- Slows a small motor down for a toy quadcopter's rotor and passes the rotor's lift into its bearing.
- Datum: the shaft head's upper face, z 0, on the rotor's axis.
- Pinion: nylon, 9 teeth, module 0.4, 20°, profile shift +0.35, from z -0.4 to 2.6, axis 13.0 mm away. Ratio wanted: about 6.2.
- Shaft: steel, Ø2.0 knurled from z 0 to 3, with a Ø3.2 head below.
- Bronze bush: lower face at z 3.3, Ø5 outside, bore 2. The gear's top runs against it.
- Room: two ribs on the wall round it reach in to radius 11.9; floor at z -0.9.
- Load: 6.2 mN m at 5,000 rpm, 16 mN m at stall; 0.5 N upward.
- Runs without added grease, in some dust.
- Every gram counts in flight.
- 400,000 a year.

Acetal runs well dry, both against nylon teeth and against bronze, and it moulds fine teeth accurately.

With 9 teeth on the pinion, 56 here give 6.22 and exactly 13 mm at module 0.4. The pinion is shifted by +0.35 against undercut, so this wheel takes -0.35 and the centres stay standard. The teeth are 0.1 mm thinner than nominal for backlash. At stall the tooth force is only 16/11.2 = 1.4 N, so a 2.2 mm face is enough, and it stays within the pinion's length.

To save mass the web is 0.8 mm with six 4.5 mm holes. The hub is 4.4 mm across and 3.2 mm high. Its top is the thrust face and leaves 0.1 mm to the bush. The bore is 1.92 mm, pressed on the knurl, with a lead-in below.

The gate sits on a small pad under the web, so its scar touches nothing that runs.

The model, in CadQuery:

```python
"""Main gear."""

import math
import cadquery as cq

MODULE = 0.4
GEAR_TEETH = 56
SHIFT = 0.35
GEAR_THINNING = 0.1
GEAR_W = 2.2
GEAR_WEB = 0.8
GEAR_RIM_D = 18.8
GEAR_HUB_D = 4.4
GEAR_HUB_L = 3.2
GEAR_HOLE_D = 4.5
GEAR_HOLE_R = 6
GATE_PAD_D, GATE_PAD_R = 1.6, 2.8  # the gear's sprue is cut off on this pad under the web, where nothing runs
SHAFT_SEAT_D = 2
GRIP = 0.08


def pin(d, z0, z1, at=(0, 0)):
    """A round of diameter d from z0 to z1."""
    return cq.Workplane("XY", origin=(*at, z0)).circle(d / 2).extrude(z1 - z0)


def teeth(count, shift, thinning, topping=0.0):
    """The outline of an involute gear with a tooth on +x, pressure angle 20."""
    pitch, alpha = MODULE * count / 2, math.radians(20)
    base, tip, root = pitch * math.cos(alpha), pitch + MODULE * (1 + shift) - topping, pitch - MODULE * (1.25 - shift)
    involute = lambda a: math.tan(a) - a
    half = lambda r: (MODULE * (math.pi / 2 + 2 * shift * math.tan(alpha)) - thinning) / (2 * pitch) + involute(alpha) - involute(math.acos(min(base / r, 1)))
    polar = lambda r, a: (r * math.cos(a), r * math.sin(a))
    radii = [root + (tip - root) * k / 5 for k in range(6)]
    outline = cq.Workplane("XY").moveTo(*polar(root, -half(root)))
    for k in range(count):
        a = 2 * math.pi * k / count
        up, down = [polar(r, a - half(r)) for r in radii], [polar(r, a + half(r)) for r in radii[::-1]]
        if k:
            outline = outline.lineTo(*up[0])
        outline = outline.spline(up[1:], includeCurrent=True).lineTo(*down[0]).spline(down[1:], includeCurrent=True)
    return outline.close()


result = (
    teeth(GEAR_TEETH, -SHIFT, GEAR_THINNING)
    .extrude(GEAR_W)
    .cut(pin(GEAR_RIM_D, 0, (GEAR_W - GEAR_WEB) / 2))
    .cut(pin(GEAR_RIM_D, (GEAR_W + GEAR_WEB) / 2, GEAR_W))
    .union(pin(GEAR_HUB_D, 0, GEAR_HUB_L))
    .union(pin(GATE_PAD_D, 0, GEAR_W / 2, (0, GATE_PAD_R)))
)

holes = cq.Workplane("XY").polarArray(GEAR_HOLE_R, 0, 360, 6).circle(GEAR_HOLE_D / 2).extrude(GEAR_HUB_L)
lead_in = cq.Solid.makeCone(SHAFT_SEAT_D / 2 + 0.25, SHAFT_SEAT_D / 2 + 0.25 - 0.35, 0.35)

result = (
    result.cut(holes)
    .cut(pin(SHAFT_SEAT_D - GRIP, 0, GEAR_HUB_L))
    .cut(cq.Workplane(obj=lead_in))
)
```
